The top edge of a loader bucket's back is a 6 mm plate folded over to an inside angle of 70.5°, and it needs a piece that closes it into a tight box against twisting when 20 kN presses on the bucket's front edge. Measured from the fold's sharp outer corner, the folded flange ends at 110 mm, while the back wall runs on; the box must span the 1,830 mm between the side plates, to which it is also welded. Wet soil lies against it, no water may get in, and hot gas must be able to leave while the seams are run; 1,500 are needed a year.

A flat strip would close the fold too, but it would meet both plates at a slant of about 55° and box in a third less area, which costs stiffness against twisting. So the piece has two faces, one standing on each plate. An angle bent to 109.5° inside makes both legs stand square on their plates, which gives a good corner for a fillet weld. Their outer faces meet the plates 100 mm from the sharp corner, so 10 mm of flange is left as a land for the weld. That sets each leg at 64.7 mm.

It is 6 mm S355 of the cold-forming grade, like thickness to like at the seams, laser cut to 1,830 mm and bent once with a 6 mm inside radius.

A 6 mm hole, 40 mm from the corner in one leg, vents the box during welding. It is welded shut last, which makes the box tight.

The part in CadQuery (millimetres):

```python
"""Rail angle.

The origin is the angle's own sharp outer corner, at the middle of its length.
The fold's sharp corner lies 122.5 mm from it, on the inner side of the legs.
"""

from math import cos, radians, sin, tan
import cadquery as cq

WIDTH = 1830  # between the side plates
SHEET = 6  # the rail angle, and the folded plate that it closes
SHEET_R = 6
BACK_ANGLE = 72
SLOPE = 37.5  # of the folded flange, down from level
RAIL_SEAT = 100  # from the fold's sharp outer corner to the outer faces of the legs
VENT_D, VENT_AT = 6, 40  # vents the top rail for welding, and is welded shut last


def way(angle):
    return cq.Vector(cos(radians(angle)), sin(radians(angle)))


RAIL_BEND = BACK_ANGLE + SLOPE
SHEET_RO = SHEET_R + SHEET
RAIL_LEG = RAIL_SEAT / tan(radians(RAIL_BEND / 2)) - SHEET

tip = way(RAIL_BEND) * RAIL_LEG
inner = way(RAIL_BEND / 2) * (SHEET / sin(radians(RAIL_BEND / 2)))

# Closes the top rail as a piece of its own, since a brake can't fold a shut box
angle = (
    cq.Workplane("XZ")
    .polyline([
        cq.Vector(RAIL_LEG, 0),
        cq.Vector(0, 0),
        tip,
        tip + way(RAIL_BEND - 90) * SHEET,
        inner,
        cq.Vector(RAIL_LEG, SHEET),
    ])
    .close()
    .extrude(WIDTH / 2, both=True)
    .edges("|Y")
    .edges(cq.selectors.NearestToPointSelector((inner.x, 0, inner.y)))
    .fillet(SHEET_R)
    .edges("|Y")
    .edges(cq.selectors.NearestToPointSelector((0, 0, 0)))
    .fillet(SHEET_RO)
)
vent = cq.Workplane("XY").center(VENT_AT, 0).circle(VENT_D / 2).extrude(SHEET)

result = angle.cut(vent)
```
